Fixed body of a small piezo stage; 300 a year. Datum: centre of the underside, y along the travel, z up.

- Frame: four M2 screws on a 25 mm square, driven from above.
- Guide carriage, 12 x 18 mm: underside at z 2.2, left side at x -14.2, two M2 screws from below at x -12.2 and -4.2, y 0. Its 5 mm rail slides out at both ends, above z 4.6.
- Motor block, 9.4 x 3.1 mm: underside at z 3.7, front at y -14.2, M1.6 screws at x 2.8 and 8.8, y -12.65.
- Circuit board: z 0.8 to 1.6, two M1.6 screws from below at (5.1, -2.5) and (7.95, 11.75). Its header, 10.6 x 1.8 mm, faces right at y 1.7, z 2.5.
- Moving scale: x 1.1 to 4.1, underside z 3, passes out at the rear. A 2 mm rod at x 5.8, z 6.4 ends at y 14.6. The jaws of the clamp on it, x 1.1 to 12.2, reach y 13.9, and the clamp's liner, 3.4 mm across, y 14.2. The clamp's arm, 0.8 mm thick, lies on top of the scale and passes out with it, to y 21.
- Stop pin, 2 mm, x -0.9, down to z 5.3: stops at y 0.2 and 12.2, with 100 N.
- Table underside at z 7.8. Pocket corners at least R1.5.

Everything hangs on two datum walls, the left one for the carriage and the front one for the motor, so I mill both in one set-up from 7075-T6 plate. The part is then anodised black.

The tray steps down as its contents need: 3.7 mm for the motor ledge, 2.2 for the carriage, 1.4 for the bay, and 0.8 for the board. A 30 mm side leaves 0.5 mm outside the 4 mm seats of the frame screws. Walls are 0.8 mm, but 1.8 behind the pin, and pocket corners R1.6. The rim stands at 7.2 mm, 0.6 below the table.

The pin meets the rear wall at y 13.2 and a post at y -0.8. The post is 2.5 x 3 mm; 100 N at 5.45 mm above its root gives 545 / 3.75 = 145 MPa, which 7075 bears easily.

Notches 6.8 mm wide let the rail through both end walls, a gate in the rear wall lets the scale out and clears the rod and liner, and a 12 x 2.6 mm slot takes the cable's plug. The slot's ends are R1.3, but it is only 1 mm deep, so a thinner cutter can do it.

The model, in FreeCAD:

```python
"""Base."""

import math

import FreeCAD as App
import Part
from FreeCAD import Vector

M1_6 = 1.6
M1_6_CLEAR = 1.8
M2_CLEAR = 2.4
LOW_SEAT_D = 3.6
SUNK_SEAT_D = 2.8
SIDE, CORNER_CUT, WALL, MILL_R = 30, 1.3, 0.8, 1.6
INNER = SIDE / 2 - WALL
HOLE_SQUARE = 25
CORNER_HOLES = [(x * HOLE_SQUARE / 2, y * HOLE_SQUARE / 2) for x in (-1, 1) for y in (-1, 1)]
OFFSET = 6
TRAVEL = 2 * OFFSET
GUIDE_X = -8.2
GUIDE_Z = 2.2
CARRIAGE_HOLES, CARRIAGE_SEAT = [(-4, 0), (4, 0)], 1
BASE_H, LEDGE_Z, LEDGE_Y = 7.2, 3.7, -11
NOTCH_W, NOTCH_Z = 6.8, 4.1
FLOOR_Z, BAY_X, FRAME_SEAT_D = 1.4, -2, 4
BOARD_Z, BOARD_SEAT_Y, FRAME_PAD = 0.8, -7.8, 10.4  # the board lies sunk in the floor
PORT_Y, PORT_Z, PORT_L, PORT_H, PORT_DEPTH = 1.7, 2.4, 12, 2.6, 1
PIN_D = 2
STOP_Y, POST_W, POST_L, RAMP_X = 13.2, 2.5, 3, 2.5
POST_REAR = STOP_Y - TRAVEL - PIN_D
POST_FRONT, POST_RIGHT = POST_REAR - POST_L, BAY_X + POST_W
MOTOR_X, MOTOR_Y = 5.8, -8
SHELL_H = 5.4
NECK_Y = 3.1
BLOCK_PITCH = 6
BLOCK_L = INNER + MOTOR_Y - NECK_Y  # it bears on the front wall, which sets the rod parallel to the guide
BLOCK_HOLES = [(s * BLOCK_PITCH / 2, -NECK_Y - BLOCK_L / 2) for s in (-1, 1)]
AXIS_Z = LEDGE_Z + SHELL_H / 2
LIP_D = 3.4
CLAMP_LEFT = -4.7
CLAMP_BOTTOM = -2.9
SCALE_T = 0.5
SCALE_ROOM = 0.4
SCALE_Z = AXIS_Z + CLAMP_BOTTOM - SCALE_T
GATE_LEFT, GATE_RIGHT, GATE_Z = MOTOR_X + CLAMP_LEFT - SCALE_ROOM, MOTOR_X + LIP_D / 2 + SCALE_ROOM, SCALE_Z - SCALE_ROOM
BOARD_HOLES = [(5.1, -2.5), (7.95, 11.75)]


def outline(*corners):
    """A face through the corners (x, y) or (x, y, radius)."""
    points = [Vector(c[0], c[1], 0) for c in corners]
    ends = []
    for i, corner in enumerate(corners):
        p = points[i]
        if len(corner) == 2:
            ends.append((p, None, p))
            continue
        r = corner[2]
        u = (points[i - 1] - p).normalize()
        v = (points[(i + 1) % len(points)] - p).normalize()
        half = u.getAngle(v) / 2
        reach = r / math.tan(half)
        middle = p + (u + v).normalize() * (r / math.sin(half) - r)
        ends.append((p + u * reach, middle, p + v * reach))
    edges = []
    for i, (start, middle, end) in enumerate(ends):
        edges.append(Part.makeLine(ends[i - 1][2], start))
        if middle is not None:
            edges.append(Part.Arc(start, middle, end).toShape())
    return Part.Face(Part.Wire(edges))


def shifted(points, dx, dy=0):
    return [(x + dx, y + dy) for x, y in points]


def rear_wall(left, right=INNER):
    return [(right, INNER, MILL_R), (RAMP_X, INNER, MILL_R), (POST_RIGHT, STOP_Y), (left, STOP_Y, MILL_R)]


def tray():
    return outline((-INNER, -INNER, MILL_R), (INNER, -INNER, MILL_R), *rear_wall(-INNER))


def carriage_seat():
    front = -HOLE_SQUARE / 2
    ledge_x = front + FRAME_SEAT_D / 2
    return outline((-INNER, front), (ledge_x, front), (ledge_x, LEDGE_Y), (INNER, LEDGE_Y, MILL_R),
                   *rear_wall(-INNER))


def round_post():
    return [(BAY_X, POST_REAR, MILL_R), (POST_RIGHT, POST_REAR), (POST_RIGHT, POST_FRONT), (BAY_X, POST_FRONT, MILL_R)]


def motor_bay():
    return outline((BAY_X, LEDGE_Y, MILL_R), (INNER, LEDGE_Y, MILL_R), *rear_wall(BAY_X), *round_post())


def board_seat():
    return outline((BAY_X, BOARD_SEAT_Y, MILL_R), (INNER, BOARD_SEAT_Y, MILL_R), (INNER, FRAME_PAD, MILL_R),
                   (FRAME_PAD, FRAME_PAD), *rear_wall(BAY_X, FRAME_PAD), *round_post())


def pocket(face, z):
    return face.translated(Vector(0, 0, z)).extrude(Vector(0, 0, BASE_H))


def port():
    x, r = SIDE / 2 - PORT_DEPTH, PORT_H / 2
    left, right = PORT_Y - PORT_L / 2, PORT_Y + PORT_L / 2
    low, high = PORT_Z - r, PORT_Z + r
    a, b = Vector(x, left + r, low), Vector(x, right - r, low)
    c, d = Vector(x, right - r, high), Vector(x, left + r, high)
    wire = Part.Wire([
        Part.makeLine(a, b),
        Part.Arc(b, Vector(x, right, PORT_Z), c).toShape(),
        Part.makeLine(c, d),
        Part.Arc(d, Vector(x, left, PORT_Z), a).toShape(),
    ])
    return Part.Face(wire).extrude(Vector(PORT_DEPTH, 0, 0))


base = Part.makeBox(SIDE, SIDE, BASE_H, Vector(-SIDE / 2, -SIDE / 2, 0))
base = base.makeChamfer(CORNER_CUT, [e for e in base.Edges if e.BoundBox.ZLength > BASE_H / 2])
base = base.cut(pocket(tray(), LEDGE_Z))  # tray, down to the motor's ledge
base = base.cut(pocket(carriage_seat(), GUIDE_Z))  # carriage seat; the left wall is its datum
base = base.cut(pocket(motor_bay(), FLOOR_Z))  # motor bay
base = base.cut(pocket(board_seat(), BOARD_Z)).removeSplitter()
# stop post
base = base.fuse(Part.makeBox(POST_W, POST_L, BASE_H, Vector(BAY_X, POST_FRONT, 0))).removeSplitter()
# the rail passes through both end walls
base = base.cut(Part.makeBox(NOTCH_W, SIDE, BASE_H, Vector(GUIDE_X - NOTCH_W / 2, -SIDE / 2, NOTCH_Z)))
# way out for scale, rod and liner
base = base.cut(Part.makeBox(GATE_RIGHT - GATE_LEFT, SIDE / 2 - STOP_Y, BASE_H, Vector(GATE_LEFT, STOP_Y, GATE_Z)))
base = base.cut(port())  # connector port
for x, y in CORNER_HOLES:  # frame holes, ISO 273 for M2
    base = base.cut(Part.makeCylinder(M2_CLEAR / 2, BASE_H, Vector(x, y, 0)))
    base = base.cut(Part.makeCylinder(FRAME_SEAT_D / 2, BASE_H, Vector(x, y, FLOOR_Z)))
for x, y in shifted(BLOCK_HOLES, MOTOR_X, MOTOR_Y):  # threads
    base = base.cut(Part.makeCylinder(M1_6 / 2, BASE_H, Vector(x, y, 0)))
for x, y in BOARD_HOLES:
    base = base.cut(Part.makeCylinder(M1_6_CLEAR / 2, BASE_H, Vector(x, y, 0)))
    base = base.cut(Part.makeCone(SUNK_SEAT_D / 2, M1_6_CLEAR / 2, (SUNK_SEAT_D - M1_6_CLEAR) / 2, Vector(x, y, 0)))
for x, y in shifted(CARRIAGE_HOLES, GUIDE_X):
    base = base.cut(Part.makeCylinder(M2_CLEAR / 2, BASE_H, Vector(x, y, 0)))
    base = base.cut(Part.makeCylinder(LOW_SEAT_D / 2, CARRIAGE_SEAT, Vector(x, y, 0)))

result = base.removeSplitter()
Part.show(result)
```
